- Brings a small robot's wing back down after its heated actuator has cooled.
- Datum: axis of the 2.5 mm hinge pin, along x; y outward to the wing, z up.
- Free length on the pin: x = 6.7 to 13.0.
- Moving end: the wing's plate has a flat face at z = -2.0, from y = 2.8 to 11.1. It is free for this part only between x = 6.7 and 7.5, where the wing that covers it has a groove 0.6 mm high that ends at y = 10.0.
- Fixed end: a 0.6 mm upright hole at x = 12.5, y = -1.75, from z = 3 to 5.
- Torque that presses the wing down: at least 6 N mm with the wing level, and 11 to 16 N mm with it raised 88 degrees.
- The actuator next to it may reach 120 °C.
- Needed: 20 a year.

Torque about a pin, with 6.3 mm of length to spare, calls for a torsion coil on the pin itself. I choose 0.5 mm stainless spring wire, 10.25 turns on a 3.5 mm mean diameter. Its rate is 193,000 × 0.5⁴ / (64 × 3.5 × 10.25) = 5.3 N mm per radian.

The rate alone gives nothing at level, so the coil is wound 70 degrees short and is tensioned as it goes in. That yields 6.5 N mm level and 14.6 raised. The wire then bends at about 1,190 MPa, and at 1,330 on the coil's inside, where the curvature adds 12%. That is high but fit for hard-drawn spring wire this thin.

The 3.0 mm inside leaves 0.25 mm round the pin, as the coil tightens when the wing lifts. A pitch of 0.53 mm leaves room for the part-turn that this adds.

One leg, 9.5 mm long, lies on the plate. The other, 4.8 mm, stands in the fixed hole. Leg, coil and leg are formed in one run.

The part in CadQuery (millimetres):

```python
"""Counter-spring. A torsion coil along x, on the hinge pin. Its long leg presses the wing plate down; fitting winds it up by its preload, and lifting the wing winds it tighter.
Drawn as fitted, with the wing level. It is made with 70 degrees less, 10.06 turns, so that its free long leg points 70 degrees below y.
x = 0 here is x = 7.1 in the brief."""

import cadquery as cq

PAD_H = 2.5
HINGE_Z = -0.5
SPRING_WIRE = 0.5
SPRING_TURNS = 10.25
SPRING_PITCH = 0.53
SPRING_R = PAD_H + HINGE_Z - SPRING_WIRE / 2
SPRING_L = SPRING_TURNS * SPRING_PITCH
SPRING_LEGS = (9.5, 4.8)  # one lies on the wing plate, the other stands in the fixed hole

coil = cq.Wire.makeHelix(SPRING_PITCH, SPRING_L, SPRING_R, lefthand=True).moved(
    cq.Location(cq.Plane(origin=(0, 0, 0), xDir=(0, 0, -1), normal=(1, 0, 0)))
)
spring = (
    cq.Workplane(cq.Plane(origin=coil.startPoint(), xDir=None, normal=coil.tangentAt(0)))
    .circle(SPRING_WIRE / 2)
    .sweep(coil, isFrenet=True)
)

long_leg = (
    cq.Workplane("XZ", origin=(0, -0.1, -SPRING_R))
    .circle((SPRING_WIRE + 0.02) / 2)
    .extrude(-(SPRING_LEGS[0] + 0.1))
)
short_leg = (
    cq.Workplane("XY", origin=(SPRING_L, -SPRING_R, -0.1))
    .circle((SPRING_WIRE + 0.02) / 2)
    .extrude(SPRING_LEGS[1] + 0.1)
)

result = spring.union(long_leg).union(short_leg)
```
